Under the gearbox of a robot's upper arm, just in front of the elbow motor, there is an open corner where hoses and workpieces could catch. This part screens it from the side. Measure forward and up from the elbow axis, and outward from the arm's middle plane. A 3 mm service plate has its inner face 132 mm out and its lower edge 126 mm up. It has two 5.5 mm holes, 134 mm up, at 132 and 161 mm forward. Behind it the gearbox wall stands 124 mm out. The motor is 130 mm square about the axis. Screen from about 85 to 165 mm forward and down to 45 mm below the axis. A hose may lean on it with 20 N. It travels with the arm. 1,200 a year.

The part hangs from the service plate, so it needs no threads in the casting. It is 3 mm DC01, laser-cut, bent and powder-coated.

Its top tab goes behind the plate, where only 5 mm is left before the gearbox wall. No loose nut could be held there, so two 6.4 mm holes take M5 press nuts, 2 mm high.

Below the plate's edge two 45° bends carry the sheet 11 mm outward. Further down a 24° bend turns it in again, and it ends about 50 mm below the axis. Its rear edge is 82 mm forward, 17 mm clear of the motor. The lower front corner is cut at a slant, as the wall behind it slopes. That misses the brief: 45 mm below the axis the sheet reaches only 136 mm forward, 29 mm short of the 165 asked. The slant must go, and the front edge run straight down, 171 mm forward, to the lower edge.

20 N at the lower edge acts about 184 mm below the screws. That is 3.7 N m, or 54 MPa across the two holes.

The model, in CadQuery:

```python
"""Elbow guard. x runs down and y backward from the elbow axis; z runs outward from the tab's inner face, 129 mm off the arm's middle plane."""

import math
import cadquery as cq

SHEET_T = 3
PRESS_NUT = {5: (6.4, 8.7, 2)}  # self-clinching: hole, body, height


def k_factor(t, radius):
    return 0.38 if radius <= t else 0.43 if radius <= 3 * t else 0.5


def allowance(t, angle, radius):
    return math.radians(abs(angle)) * (radius + k_factor(t, radius) * t)


GUARD_SHEET_SCREWS, GUARD_BEND_Z = [(-161, 134), (-132, 134)], 28
GUARD_JOGGLE = [(-123, 45, SHEET_T), (-108, -45, SHEET_T)]

edge = [(-141, -171), (-GUARD_BEND_Z + 8, -171), (60, -134), (60, -82), (-78, -82), (-78, -113), (-141, -113)]
bends = [*GUARD_JOGGLE, (-GUARD_BEND_Z, -24, SHEET_T)]

# The flat piece; the corner beside the last bend stays sharp.
flat = (
    cq.Workplane("XY")
    .polyline(edge)
    .close()
    .extrude(SHEET_T)
    .edges("|Z")
    .filter(lambda e: abs(e.Center().x - edge[1][0]) > 1)
    .fillet(3)
    .faces(">Z")
    .workplane(origin=(0, 0, 0))
    .pushPoints([(-z, x) for x, z in GUARD_SHEET_SCREWS])
    .hole(PRESS_NUT[5][0])
)


def strip(start, length):
    """The part of the flat piece between two bends."""
    box = cq.Workplane("XY").box(length, 2000, 100, centered=(False, True, True))
    return flat.intersect(box.translate((start, 0, 0)))


result, place, done = cq.Workplane("XY"), cq.Location(), -1000
for u, angle, radius in bends:
    leg = strip(done, u - done)
    hinge = cq.Vector(u, 0, SHEET_T + radius if angle > 0 else -radius)
    bend = cq.Solid.revolve(leg.faces(">X").val(), abs(angle), hinge, hinge + cq.Vector(0, -angle, 0))
    result = result.union(leg.val().moved(place)).union(bend.moved(place))
    done = u + allowance(SHEET_T, angle, radius)
    place = place * cq.Location(hinge, cq.Vector(0, 1, 0), -angle) * cq.Location(cq.Vector(-done, 0, -hinge.z))

result = result.union(strip(done, 2000).val().moved(place))
```
